First gear of the drive to a pool robot's roller, running in open pool water. Datum: the plane of the gears' inner faces, measured outward along the shaft.

- Shaft: 7 mm stainless stub with a cross pin, 2.5 mm diameter and 20 mm long, its axis at 1.6 mm. A retaining clip lies at 8.3 mm.
- Mating gear: module 2, 20° pressure angle, 22 teeth, 8 mm wide, 38 mm from the shaft's axis.
- Ratio to that gear: 16 to 22.
- Torque 1.4 N m at a jam, 60 rpm, both ways.
- No lubricant but water; fine sand may get in.
- It must slide on and off the shaft by hand once the clip is off.
- 40,000 a year.

Water is the only lubricant, so the gear is moulded in acetal, which runs wet without swelling much. Sixteen teeth of module 2 give the ratio at 38 mm centres. They are 8 mm wide, and thinned so that a pair has 0.35 mm of backlash for sand and moulding error. At a jam a tooth carries 1.4 N m / 16 mm = 88 N.

A flat on a 7 mm stub would load a small plastic edge. Instead the cross pin lies in a pocket, 2.6 mm wide and 20.6 mm long, open at the inner face. Each half of the pin pushes with about 103 N on 6.4 mm of wall, or 16 N/mm. The pin is round and the wall flat, so they meet along a line: at 2.7 GPa for acetal the contact is 0.18 mm wide, with a peak of about 110 MPa and more toward the ends. Acetal yields at about 65 MPa, so a jam can press a shallow groove into the wall. Even if the outermost 2 mm of each half carried everything, 78 N, a groove 0.6 mm wide and 0.04 mm deep would bring the pressure down to 65 MPa. The pocket still drives, and the gear still slides off. Ribs 2.5 mm thick back the pocket's walls.

The pocket is 3 mm deep and open, so the gear simply slides over the pin, and the clip keeps it there. Recesses on both faces leave a 3 mm web, for even cooling.

The model, in build123d:

```python
"""Pinion."""

import math
from build123d import *

DRAFT = 1  # degrees
MODULE = 2
PINION_Z = 16
GEAR_W = 8
BACKLASH = 0.35
STUB_D = 7
DRIVE_PIN = 2.5
DRIVE_PIN_L = 20
DRIVE_PIN_Z = 1.6


def lean(height, degrees=DRAFT):
    return abs(height) * math.tan(math.radians(degrees))


def polar(r, degrees):
    return r * math.cos(math.radians(degrees)), r * math.sin(math.radians(degrees))


def turned(*points):
    """A body of revolution about Z through points (r, z)."""
    return Solid.revolve(Face(Wire.make_polygon([(r, 0, z) for r, z in points])), 360, Axis.Z)


def rod(d, z0, z1):
    return turned((0, z0), (d / 2, z0), (d / 2, z1), (0, z1))


def brick(x0, x1, y0, y1, z0, z1):
    return Solid.make_box(abs(x1 - x0), abs(y1 - y0), abs(z1 - z0), Plane((min(x0, x1), min(y0, y1), min(z0, z1))))


def ruled(*wires):
    return Solid.make_loft(wires, ruled=True)


def block(x0, x1, y0, y1, z0, z1, draft=DRAFT):
    """A sharp-cornered body with those sizes at z0, which narrows toward z1."""
    corners = lambda by, z: Wire.make_polygon([(x0 + by, y0 + by, z), (x1 - by, y0 + by, z), (x1 - by, y1 - by, z), (x0 + by, y1 - by, z)])
    return ruled(corners(0, z0), corners(lean(z1 - z0, draft), z1))


def gear_teeth(teeth):
    """Involute spur teeth, with a tooth on +Y."""
    pitch, angle = MODULE * teeth / 2, math.radians(20)
    base, root, tip = pitch * math.cos(angle), pitch - 1.25 * MODULE, pitch + MODULE
    involute = lambda a: math.tan(a) - a
    half = lambda r: math.degrees((math.pi * MODULE / 2 - BACKLASH / 2) / (2 * pitch) + involute(angle) - involute(math.acos(min(base / r, 1))))
    start, edges = max(base, root + 0.7), []
    for k in range(teeth):
        at = lambda r, s, k=k: Vector(*polar(r, 90 + k * 360 / teeth + s * half(r)))
        edges += [Edge.make_line(at(root, -1), at(start, -1)), Edge.make_three_point_arc(at(start, -1), at(pitch, -1), at(tip, -1)), Edge.make_line(at(tip, -1), at(tip, 1)),
                  Edge.make_three_point_arc(at(tip, 1), at(pitch, 1), at(start, 1)), Edge.make_line(at(start, 1), at(root, 1)), Edge.make_line(at(root, 1), at(root, -1, k + 1))]
    face = Face(Wire(edges))
    return face.fillet_2d(0.3 * MODULE, face.vertices().sort_by_distance((0, 0, 0))[:2 * teeth])


def gear_blank(teeth, hub):
    """A gear with its web in the middle, between rim and hub."""
    rim = MODULE * (teeth / 2 - 1.25) - 2.6
    with BuildPart() as gear:
        extrude(gear_teeth(teeth), amount=GEAR_W, dir=(0, 0, 1))
        for face, floor in ((-1, 2.5), (GEAR_W + 1, GEAR_W - 2.5)):
            add(turned((hub - 0.1, face), (rim + 0.1, face), (rim, floor), (hub, floor)), mode=Mode.SUBTRACT)
    return gear.part


# Each half of the shaft's cross pin pushes on a flat wall of its pocket with about 103 N when the drive jams
half, reach = DRIVE_PIN / 2 + 0.05, DRIVE_PIN_L / 2 + 0.3
with BuildPart() as gear:
    add(gear_blank(PINION_Z, STUB_D / 2 + 2.5))
    add(block(-half - 2.5, half + 2.5, -reach - 1, reach + 1, 3, 0))
    add([rod(STUB_D + 0.1, -1, GEAR_W + 1), brick(-half, half, -reach, reach, -1, DRIVE_PIN_Z + half + 0.1)], mode=Mode.SUBTRACT)

result = gear.part
```
